An ankle brace's upright ends in a square tube. This piece stiffens that end and stops the foot's swing.

- Datum: ankle axis along y, tube centre at y = 0, z up the tube, +x towards the toes, +y towards the leg.
- Tube: 15 mm square inside with corners of 1.5 mm radius, 2.5 mm walls. Its inner cheek ends on a 16 mm radius about the axis.
- Two bushes, 10 mm outside, enter from both side walls to y = ±5.5 and need backing.
- A sprocket hub, 13 mm across and 2.66 mm thick, turns at y = 0 on a spoke from below.
- Two 8 mm posts on the foot swing at 30 mm radius, y = 4.5 to 12.5. With the shin upright they stand 66.5° either side of straight down.
- They must meet cushions, 8 x 8 x 3 mm, at 47° toes up and 49° toes down.
- Load at a post: 442 N in use, 1,060 N once.
- 2 a year.

The two jobs meet in one block: backing for the bushes inside the tube, and a finger below it for the stops. I mill it from 7075-T6, because the finger is slim and takes the whole stop load.

The body is 14.8 mm square, which leaves 0.1 mm for glue on each flat side; 1 mm chamfers clear the tube's rounded corners. A 10 mm cross hole continues the bush seats. A slot 3.6 mm wide, open downward and reaching 7.2 mm above the axis, clears the hub by about 0.5 mm on each side.

The finger lies at y = 4 to 12, between the posts. At the stops the post centres are 10.0 mm behind and 9.0 mm ahead of the axis. Less 4 mm of post and 3 mm of cushion, that puts the finger's faces at -3.0 and +2.0 mm. It widens upward into the body, and a shoulder of 16.1 mm radius fits round the tube's cheek.

I estimate 300 MPa at 1,060 N, against 503 MPa at yield; a proof load must confirm it.

CAD program (build123d, mm):

```python
"""Pivot plug."""

import math
from build123d import *

TOES_UP, TOES_DOWN = 47, 49  # from the upright shin to the two stops
TUBE = 20
TUBE_WALL = 2.5
INNER_CHEEK_R = 16  # the tube's inner cheek ends on this radius about the ankle axis
PLUG_GLUE, PLUG_TOP, PLUG_BOTTOM, PLUG_TOP_R, PLUG_CHAMFER = 0.1, 15, -8, 2, 1
HUB_SLOT_W, HUB_SLOT_TOP = 3.6, 7.2
FINGER_Y, FINGER_STEP, FINGER_NECK, FINGER_END, FINGER_R = (4, 12), -18, -23.5, -32.5, 5
STOP_PAD_T = 3
POST_D = 8
POST_R, POST_ANGLE = 30, 66.5  # each post's place with the shin upright: from the ankle axis, and from straight down
BUSH_D = 10


def side(y):
    """The side view at y: its sketches read x and z, and a positive extrusion runs outward."""
    return Plane.XZ.offset(-y)


def corners_at(sketch, *points):
    return [min(sketch.vertices(), key=lambda v: (Vector(v) - Vector(*p)).length) for p in points]


PLUG_W, PLUG_SHOULDER_R = TUBE - 2 * (TUBE_WALL + PLUG_GLUE), INNER_CHEEK_R + PLUG_GLUE
FINGER_X = [s * (POST_R * math.sin(math.radians(POST_ANGLE - travel)) - POST_D / 2 - STOP_PAD_T) for s, travel in ((-1, TOES_UP), (1, TOES_DOWN))]


def plug_core():
    """The plug's side view before it is tapered."""
    with BuildSketch() as core:
        with Locations((0, PLUG_TOP)):
            Rectangle(PLUG_W, PLUG_TOP - FINGER_END, align=(Align.CENTER, Align.MAX))
        fillet(core.vertices().group_by(Axis.Y)[-1], PLUG_TOP_R)
    return core.sketch


def plug_outline():
    core, half, (rear, front) = plug_core(), PLUG_W / 2, FINGER_X
    with BuildSketch() as outline:
        add(core)
        Polygon((half, PLUG_TOP), (-half, PLUG_TOP), (-half, PLUG_BOTTOM), (rear, FINGER_NECK), (rear, FINGER_END), (front, FINGER_END), (front, FINGER_NECK), (half, PLUG_BOTTOM),
                align=None, mode=Mode.INTERSECT)
        fillet(corners_at(outline, (rear, FINGER_NECK), (front, FINGER_NECK)), FINGER_R)
    return outline.sketch


# fills the tube's lower end: it backs both bush seats, and its finger takes the stops
core, outline = plug_core(), plug_outline()
with BuildPart() as plug:
    with BuildSketch(side(0)):
        add(core)
    extrude(amount=PLUG_W / 2, both=True)
    chamfer([e for face in plug.faces().filter_by(Axis.Y) for e in face.edges() if e.center().Z > FINGER_END + 1], PLUG_CHAMFER)
    with BuildSketch(side(FINGER_Y[1])):  # the finger's shoulder stops on the tube's inner cheek
        Rectangle(PLUG_W, -FINGER_END, align=(Align.CENTER, Align.MAX))
        Circle(PLUG_SHOULDER_R, mode=Mode.SUBTRACT)
    extrude(amount=FINGER_Y[1] - FINGER_Y[0])
    with BuildSketch(side(0)):
        add(outline)
    extrude(amount=TUBE, both=True, mode=Mode.INTERSECT)
    for y, z, wide in ((HUB_SLOT_W / 2, HUB_SLOT_TOP, HUB_SLOT_W), (0, PLUG_BOTTOM, TUBE), (FINGER_Y[0], FINGER_STEP, TUBE)):  # room for the ankle sprocket
        with Locations((0, y, z)):
            Box(TUBE, wide, PLUG_TOP - FINGER_END, align=(Align.CENTER, Align.MAX, Align.MAX), mode=Mode.SUBTRACT)
    with Locations(Plane.XZ):
        Hole(BUSH_D / 2)

result = plug.part
```
